A chiller's coolant tank needs a top through which users fill it from a squeeze bottle and which carries a float switch. The tank is PP, holds water and glycol at 10 to 45 °C and room pressure, and is never reopened at this joint.

Measure from the centre of the tank's rim plane, z up.

- Tank mouth: 77 × 39 mm with 5 mm corner radii; outside of the rim 80.6 × 42.6 mm.
- Filling point: at the centre, for a 6 mm spout pushed with up to 15 N.
- Screw cap: 29 mm outside diameter, 24 mm thread of 2 mm pitch with eight starts. Its soft foam liner, 14 mm bore and 24.3 mm outside, seals at z = 12. Closing torque is 0.24 N m.
- Float switch: 17 mm across, fitted from above after the tank is closed. Its rubber bung suits an 18 mm hole in a 2 mm panel and spreads to 22 mm across above and 20 mm below. Its place along x is free.
- Cover: underside at z = 23.4 mm.

Yearly need: 1,000.

The joint must stay tight for the life of the unit, so the lid is moulded in PP like the tank and welded by ultrasound. Its tongue measures 77.6 × 39.6 mm, 0.3 mm tight per side in the mouth, and melts over the last 1.6 mm of its 2 mm travel. A 0.7 mm chamfer starts it with 0.4 mm of clearance, which centres the lid before welding.

The plate is 2 mm thick, as the bung requires. The bung's 18 mm hole also lets the 17 mm float through from above. It sits at x = 26.5 mm: below 25.5 mm the bung would touch the cap, and beyond 27 mm it would meet the tongue.

The filling neck is moulded with its thread and rises 10 mm above the plate. Its 18 mm bore gives the 6 mm spout ample room and lets air out beside it. The mouth flares to 20 mm, which narrows the sealing land from 2.4 to 1.4 mm, so the liner seals with less thrust from the cap. Radii of 0.6 mm ease the corners at the roots of neck and tongue.

The model, in build123d:

```python
"""Tank lid."""

from build123d import *

TANK = (81, 43)
TANK_R = 7
WALL = 2
DRAFT = 0.6
NECK_D = 24
NECK_H = 10
NECK_BORE = 18
ROOT_R = 0.6
NECK_CHAMFER = 0.6
FLOAT_X = 26.5
BUNG_HOLE = 18
UP = (Align.CENTER, Align.CENTER, Align.MIN)
CUT = Mode.SUBTRACT


def turned(*profile):
    with BuildPart() as body:
        with BuildSketch(Plane.XZ):
            Polygon(*profile, align=None)
        revolve(axis=Axis.Z)
    return body.part


def tank_outline(inset):
    with BuildSketch() as outline:
        RectangleRounded(TANK[0] - 2 * inset, TANK[1] - 2 * inset, TANK_R - inset)
    return outline.sketch


def neck_bore():
    """Its mouth is flared, which leaves a narrow land for the liner."""
    r, rim = NECK_BORE / 2, WALL + NECK_H
    return turned((0, 0), (r - 0.2, 0), (r, rim - 1), (r + 1, rim), (0, rim))


with BuildPart() as lid:
    extrude(tank_outline(0.2), WALL, taper=DRAFT)
    with BuildSketch():  # tongue of the shear weld, 0.3 tight in the tank, with a lead-in
        add(tank_outline(WALL - 0.3))
        add(tank_outline(WALL + 1.5), mode=CUT)
    extrude(amount=-2)
    fillet(lid.faces().group_by(Axis.Z)[2].sort_by(SortBy.AREA)[-1].edges(), ROOT_R)
    chamfer(lid.faces().sort_by(Axis.Z)[0].outer_wire().edges(), 0.7)
    Cylinder(NECK_D / 2, WALL + NECK_H, align=UP)
    fillet(lid.edges(Select.NEW), ROOT_R)
    chamfer(lid.edges().sort_by(Axis.Z)[-1], NECK_CHAMFER)
    add(neck_bore(), mode=CUT)
    with Locations((FLOAT_X, 0)):
        Hole(BUNG_HOLE / 2)

result = lid.part
```
